The block described here steadies a bench stand and anchors everything that rises from its base.

Datum: the post's axis, x forward.
- Room: 41 x 60 mm in plan, centred at x −0.5, and 6.4 mm high between a top plate and further weights below.
- Mass: at least 95 g.
- Post: a knurled foot, 5.15 mm across, comes from above and must neither turn nor rock under 0.25 N·m.
- Lamp foot: 8 mm round at (−0.5, −15), standing on the weight below. It must lock at any angle.
- Iron rest: a 3.6 mm rod at (−16, 23.5), also standing on the weight below and lockable at any angle. It carries 1 N about 37 mm off its axis.
- Two M3 screws come up from the base's floor at (12, ±22) and hold the floor on.
- Both locks must be reachable from the sides before the housing goes on.
- 100,000 a year, dry indoor use.

Mass in a small room points to steel. A piece of 40 x 59 x 6.35 mm fills the space and weighs about 110 g after drilling. Mild steel S235 can be blanked from hot-rolled strip, then drilled, tapped and zinc plated.

The post's hole is 5.1 mm, so the 5.15 mm knurl bites over the full thickness. The lamp foot has 0.2 mm of play and the rod 0.1 mm, enough to drop in and be aimed.

An M3 hole runs in from each 40 mm long side at half thickness and meets one of those two bores. A set screw there locks the foot or rod at any angle. Beside the rod there are 4.2 mm of steel, just enough to sink a 4 mm screw.

The floor screws thread straight into the block. They reach about 4.5 mm into it, one and a half thread diameters, so no nuts are needed.

CAD program (OpenSCAD, mm):

```openscad
// Ballast. The origin is at bench level under the middle of the base, x forward; the post's axis, the brief's datum, is at x = -25.

$fn = 96;

BASE_H = 23;
SKIRT_Z = 1;  // the feet lift the shell off the bench
TOP_Z = SKIRT_Z + BASE_H;
PLATE_T = 1.52;
PLATE_Z = TOP_Z - PLATE_T;
POST_X = -25;
POST_M = 5;
NECK_AT = [-25.5, -15];
STEM_AT = [-41, 23.5];
BALLAST_X = -25.5;
BALLAST_L = 40;
BALLAST_W = 59;
BALLAST_R = 3.2;
BALLAST_T = 6.35;
BALLAST_Z = PLATE_Z - BALLAST_T;
SET_M = 3;
SET_Z = BALLAST_Z + BALLAST_T / 2;
REAR_SCREWS = [[-13, -22], [-13, 22]];
STEM_D = 3.6;
NECK_FOOT_D = 8;
BALLAST_HOLES = [[[POST_X, 0], POST_M + 0.1], [NECK_AT, NECK_FOOT_D + 0.2], [STEM_AT, STEM_D + 0.1]];
SET_SCREWS = [[NECK_AT, -1], [STEM_AT, 1]];  // what each bears on: its place, and from which side
eps = 0.01;

module ballast() {
    difference() {
        translate([BALLAST_X, 0, BALLAST_Z])
            linear_extrude(BALLAST_T)
                offset(r = BALLAST_R)
                    square([BALLAST_L - 2 * BALLAST_R, BALLAST_W - 2 * BALLAST_R], center = true);

        for (hole = concat(BALLAST_HOLES, [for (at = REAR_SCREWS) [at, SET_M]]))
            translate([hole[0].x, hole[0].y, BALLAST_Z - eps])
                cylinder(d = hole[1], h = BALLAST_T + 2 * eps);

        for (screw = SET_SCREWS)
            translate([screw[0].x, screw[0].y, SET_Z])
                rotate([-90 * screw[1], 0, 0])
                    cylinder(d = SET_M, h = BALLAST_W / 2);
    }
}

ballast();
```
